- Body of a robot's parallel gripper. It encloses the servo and a circuit board, and joins the mounting plate to the bed that carries the jaws' rails.
- Datum: gripper's axis; z from the robot's tool face. The plate's face is at z = 10, the bed's at z = 68.
- Both neighbours have 4 mm dowel places at (28, 48) and (−28, −48). Two M4 × 70 bolts at (−28, 48) and (28, −48) run from the bed into the plate and hold the whole gripper.
- The bed also has M4 clearance holes at (0, ±48), so that bed and case stay together off the robot.
- Inside, hung from the bed: a servo 28.5 × 46.5 mm, centred at y = −12, and a board 56 × 28 mm at y = 27.5.
- An M8 panel socket with an M10 × 0.75 thread looks out toward −x at z = 46.
- Outline within 70 × 122 mm. 6 kg hangs on the robot's flange at most. 300 a year.

Between two flat faces 58 mm apart, the case can have the same section all the way. Milling that pocket from solid would turn most of the block into chips; an extruded 6063-T6 profile only needs sawing and a few holes. The yearly need is about 300 × 58 mm = 17 m, so one pressing lasts for years.

The section is 68 × 112 mm with 4 mm walls. Thicker corners carry the dowels and bolts, and the bolts' 4.8 mm passages are part of the profile, which saves drilling 58 mm deep. A rib in the middle of each short side takes a blind M4 thread for the bed. The ribs start at y = ±43, just clear of the board's edge at 41.5.

After sawing come four reamed dowel holes, two at each end, the two M4 threads, and the socket's thread through the side wall, whose 4 mm give it five turns.

The model, in OpenSCAD:

```openscad
/* Gripper case. */

$fn = 96;

PITCH = 0.7;  // M4
CLEAR = 4.5;  // M4
DOWEL_DEPTH = 4.5;
PLATE_THICKNESS = 10;
BODY_SIZE = [68, 112];
BODY_CORNER = 4;
CASE_WALL = 4;
CASE_SCREWS = [56, 96];
CASE_SOCKET_Z = 46;
BED_Z = 68;

socket_d = 10;
screw_d = 4;
screw_depth = 10.2;
dowel_d = 4;
room_fillet = 3;
eps = 0.1;

// A blind hole with its origin at the mouth and z out of the piece.
module blind_hole(d, depth, drill, drill_depth) {
    mouth = 0.6;
    rotate_extrude()
        polygon([
            [0, mouth], [d / 2, mouth], [d / 2, -depth],
            [drill / 2, -depth], [drill / 2, -drill_depth],
            [0, -drill_depth - 0.3 * drill]
        ]);
}

module tapped_hole() {
    blind_hole(screw_d, screw_depth, screw_d - PITCH, screw_depth + 3 * PITCH);
}

module dowel_hole() {
    blind_hole(dowel_d, DOWEL_DEPTH, dowel_d - 0.2, DOWEL_DEPTH + 0.6);
}

module body_outline() {
    offset(r = BODY_CORNER)
        offset(delta = -BODY_CORNER)
            square(BODY_SIZE, center = true);
}

// Two corners of the case have dowels. The other two, which lie free when the jaws are open, have the bolts that hold the whole gripper on its plate.
module case_dowels() {
    for (s = [1, -1])
        translate([s * CASE_SCREWS[0] / 2, s * CASE_SCREWS[1] / 2])
            children();
}

module case_bolts() {
    for (s = [1, -1])
        translate([-s * CASE_SCREWS[0] / 2, s * CASE_SCREWS[1] / 2])
            children();
}

module bed_screws() {
    for (s = [1, -1])
        translate([0, s * CASE_SCREWS[1] / 2])
            children();
}

// The room inside the walls, with all its corners rounded.
module room() {
    offset(r = -room_fillet)
        offset(r = 2 * room_fillet)
            offset(delta = -room_fillet)
                difference() {
                    square([BODY_SIZE[0] - 2 * CASE_WALL, BODY_SIZE[1] - 2 * CASE_WALL], center = true);
                    for (y = [-1, 1]) {
                        for (x = [-1, 1])
                            translate([x * (CASE_SCREWS[0] + 4) / 2, y * (CASE_SCREWS[1] + 4) / 2])
                                square(14, center = true);
                        translate([0, y * (CASE_SCREWS[1] + 4) / 2])
                            square([10, 14], center = true);
                    }
                }
}

module case_section() {
    difference() {
        body_outline();
        room();
        case_bolts() circle(CLEAR / 2 + 0.15);
    }
}

module gripper_case_holes() {
    // socket in the side wall
    translate([-BODY_SIZE[0] / 2 - eps, 0, CASE_SOCKET_Z])
        rotate([0, 90, 0])
            cylinder(d = socket_d, h = CASE_WALL + 2 * eps);

    translate([0, 0, BED_Z]) {
        bed_screws() tapped_hole();
        case_dowels() dowel_hole();
    }
    translate([0, 0, PLATE_THICKNESS])
        case_dowels() rotate([180, 0, 0]) dowel_hole();
}

difference() {
    translate([0, 0, PLATE_THICKNESS])
        linear_extrude(height = BED_Z - PLATE_THICKNESS)
            case_section();
    gripper_case_holes();
}
```
